The turning table of an outer-rotor motor, 500 a year, takes tooling on top and 30 magnets inside, and closes their magnetic circuit. Heights are from the mounting face, widths are diameters. Tooling sits at 95 mm on a 205 mm step, 5 mm high, with six M8 on 180 mm and two 8 H7 dowels on 190 mm. The bearing's outer ring, 150 mm, sits from 60 to 80 mm and is clamped from below by a ring with twelve M4 screws on 159 mm; its shoulder is 133 mm. Magnet backs lie at 247 mm from 20.5 to 65.5 mm, under a 6.5 mm spacer. The fixed winding, 180 to 237 mm, reaches 73.5 mm, with a 3 mm chamfer round its upper outer edge, and its iron starts at 26 mm; a fixed ring, 84 to 113 mm, reaches 86 mm, and the fixed hub inside it, 80 to 83 mm, reaches 79.5 mm. The base has a collar, 258 to 263 mm, at 22 mm and a dam, 252 to 258 mm, up to 25.5 mm; inside the dam it lies at 18 mm. The hose passage is 80 mm. Mounting washers start at 277 mm. Loads: 8000 N, 240 N m tilt, 135 N m.

Drum, top and bearing boss are one cup, so no joint disturbs the run-out between bearing and tooling. S235 carries the magnets' flux. A plain ring blank is turned; magnet seat, bearing seat and shoulder are cut in one chucking, then output face and bearing seat are ground and the cup is nickel plated, with the bearing seat and the dowel holes masked: 0.01 mm of nickel would close them by 0.02 mm.

The drum is 263 mm across, which leaves an 8 mm wall behind the magnets from 26.5 mm up, and room for the washers. Behind the magnets' lowest 6 mm the dam's groove leaves only a 2 mm tongue, but all except 0.5 mm of that lies below the winding's iron. A step at 72 mm stops their spacer.

Over the winding the underside lies at 75 mm, 1.5 mm clear; the winding's chamfer passes the inner edge of the spacer's step with 1.1 mm. The top is 20 mm thick under the M8 circle. Further out a groove thins it to 8 mm and saves about 0.7 kg.

The boss has a 9 mm wall round the 150.01 mm seat, with twelve M4 threads for the clamp. The skirt ends 0.5 mm above the collar, and a groove takes the dam. A lip round the bore does the same against dust at the fixed ring. Four more M8 holes lie on a 246 mm circle.

The model, in CadQuery:

```python
"""Rotor. Drum, top plate and bearing boss in one cup; the drum is the magnets' back iron."""

import math
import cadquery as cq

DRUM_D, HEIGHT, BORE_D = 263, 95, 80
SKIRT_Z, DRUM_TOP, RECESS_Z = 22.5, 90, 91
RING_OD, RING_ID = 205, 160
EDGE, LEAD_IN, BREAK, BLEND = 1, 0.5, 0.3, 2
TABLE_PCD, TABLE_HOLES, RIM_PCD, RIM_HOLES, TABLE_THREAD = 180, 6, 246, 4, 8
TABLE_PIN_PCD, TABLE_PIN_D = 190, 8
TABLE_THREAD_DEPTH, RIM_THREAD_DEPTH, TABLE_PIN_DEPTH = 12, 10, 10
METRIC = {2: (0.4, 1.6, 2.4), 3: (0.5, 2.5, 3.4), 4: (0.7, 3.3, 4.5), 5: (0.8, 4.2, 5.5), 6: (1, 5, 6.6), 8: (1.25, 6.8, 9)}
DRILL_POINT = 140
DRILL_PAST = 3.5
BEARING_OD = 150
BEARING_W = 20
BEARING_Z = 60
OUTER_SHOULDER_D = 133
HOUSING_D = BEARING_OD + 0.01
BEARING_TOP = BEARING_Z + BEARING_W
BACK_IRON_D = 247
MAGNET_L = 45
MAGNET_Z = 20.5
COMB_BAND = 6.5
COMB_TOP = MAGNET_Z + MAGNET_L + COMB_BAND
TONGUE_D, TONGUE_Z, SKIRT_ID, DAM_GROOVE_Z, LIP_D, GROOVE_Z = 251, 19.5, 259, 26.5, 83, 87
BOSS_D, BOSS_Z, PAD_Z, WALL_D, WEB_ID, WEB_OD, WEB_Z = 168, 66, 75, 237, 198, 234, 82
RELIEF_W = 2
RELIEF_DEPTH = 0.3
OUTER_PCD = 159
OUTER_SCREWS = 12
OUTER_THREAD_DEPTH = 11


def polar(r, angle):
    return r * math.cos(math.radians(angle)), r * math.sin(math.radians(angle))


def bolt_circle(pcd, count, start=0):
    return [polar(pcd / 2, start + 360 * k / count) for k in range(count)]


def drafted(height, angle):
    return height * math.tan(math.radians(angle))


TABLE_AT = bolt_circle(TABLE_PCD, TABLE_HOLES, 30)
RIM_AT = bolt_circle(RIM_PCD, RIM_HOLES)
TABLE_PIN_AT = bolt_circle(TABLE_PIN_PCD, 2)
OUTER_AT = bolt_circle(OUTER_PCD, OUTER_SCREWS, 15)
ROTOR_TOP = [(RING_OD / 2, HEIGHT, EDGE), (RING_OD / 2, DRUM_TOP, -BLEND), (DRUM_D / 2, DRUM_TOP, EDGE)]
ROTOR_SKIRT = [(TONGUE_D / 2, TONGUE_Z, LEAD_IN), (TONGUE_D / 2, SKIRT_Z), (DRUM_D / 2, SKIRT_Z, LEAD_IN)]
ROTOR_INSIDE = [(BACK_IRON_D / 2, TONGUE_Z, LEAD_IN), (BACK_IRON_D / 2, BOSS_Z), (HOUSING_D / 2, BOSS_Z, LEAD_IN), (HOUSING_D / 2, BEARING_TOP), (BORE_D / 2, BEARING_TOP, BREAK)]
ROTOR_RECESS = [(RING_ID / 2, HEIGHT, EDGE), (RING_ID / 2, RECESS_Z, -BLEND), (BORE_D / 2, RECESS_Z, EDGE)]
ROTOR_SECTION = ROTOR_TOP + ROTOR_SKIRT[::-1] + ROTOR_INSIDE + ROTOR_RECESS[::-1]
ROTOR_GROOVES = {
    "seat of the magnet comb": (BOSS_D, BACK_IRON_D, BOSS_Z, COMB_TOP),
    "room over the stator": (BOSS_D, WALL_D, COMB_TOP, PAD_Z),
    "pocket that lightens the top": (WEB_ID, WEB_OD, PAD_Z, WEB_Z),
    "room for the inner clamp ring": (LIP_D, OUTER_SHOULDER_D, BEARING_TOP, GROOVE_Z),  # the lip that stays is half of the bore's labyrinth
    "groove for the dam": (TONGUE_D, SKIRT_ID, SKIRT_Z, DAM_GROOVE_Z),
}


def section(points):
    """A half section in the XZ plane, with its chamfers and fillets."""
    corners = [p[:2] for p in points]
    sketch = cq.Sketch().polygon(corners + corners[:1])
    for r, z, size in (p for p in points if len(p) == 3):
        corner = sketch.reset().vertices(cq.selectors.NearestToPointSelector((r, z, 0)))
        sketch = corner.chamfer(size) if size > 0 else corner.fillet(-size)
    return cq.Workplane("XZ").placeSketch(sketch.reset())


def turned(points):
    return section(points).revolve(360, (0, 0, 0), (0, 1, 0))


def drill_depth(thread, depth):
    return math.ceil(depth + DRILL_PAST * METRIC[thread][0])


def blind_hole(d, depth, drill, drilled, angle=DRILL_POINT):
    """A hole into -z: tapped or reamed to d, and drilled on to the drill's point."""
    point = drafted(drill / 2, 90 - angle / 2)
    return turned([(0, 0), (d / 2, 0), (d / 2, -depth), (drill / 2, -depth), (drill / 2, -drilled), (0, -drilled - point)])


def tapped(thread, depth):
    return blind_hole(thread, depth, METRIC[thread][1], drill_depth(thread, depth))


def reamer_drill(d):
    return round(d - 0.2, 1)


def reamed(d, depth):
    return blind_hole(d, depth, reamer_drill(d), depth + 1)


def from_above(points, z):
    return [cq.Location((x, y, z)) for x, y in points]


def from_below(points, z):
    return [cq.Location((x, y, z), (180, 0, 0)) for x, y in points]


def placed(hole, places):
    return cq.Workplane("XY").newObject([hole.val().moved(place) for place in places])


def relief(d, z):
    """The relief groove at the shoulder of a seat: d is its larger diameter, z its lower edge."""
    return turned([(d / 2 - RELIEF_DEPTH, z), (d / 2, z), (d / 2, z + RELIEF_W), (d / 2 - RELIEF_DEPTH, z + RELIEF_W)])


rotor = turned(ROTOR_SECTION)
rotor = rotor.cut(relief(HOUSING_D + 2 * RELIEF_DEPTH, BEARING_TOP - RELIEF_W))
for inside, outside, mouth, floor in ROTOR_GROOVES.values():
    groove = cq.Workplane("XY").workplane(offset=mouth).circle(outside / 2).circle(inside / 2).extrude(floor - mouth)
    rotor = rotor.cut(groove)
rotor = (
    rotor
    .cut(placed(tapped(TABLE_THREAD, TABLE_THREAD_DEPTH), from_above(TABLE_AT, HEIGHT)))
    .cut(placed(tapped(TABLE_THREAD, RIM_THREAD_DEPTH), from_above(RIM_AT, DRUM_TOP)))
    .cut(placed(reamed(TABLE_PIN_D, TABLE_PIN_DEPTH), from_above(TABLE_PIN_AT, HEIGHT)))  # 8 H7 for ISO 2338 dowels
    .cut(placed(tapped(4, OUTER_THREAD_DEPTH), from_below(OUTER_AT, BOSS_Z)))
)

result = rotor
```
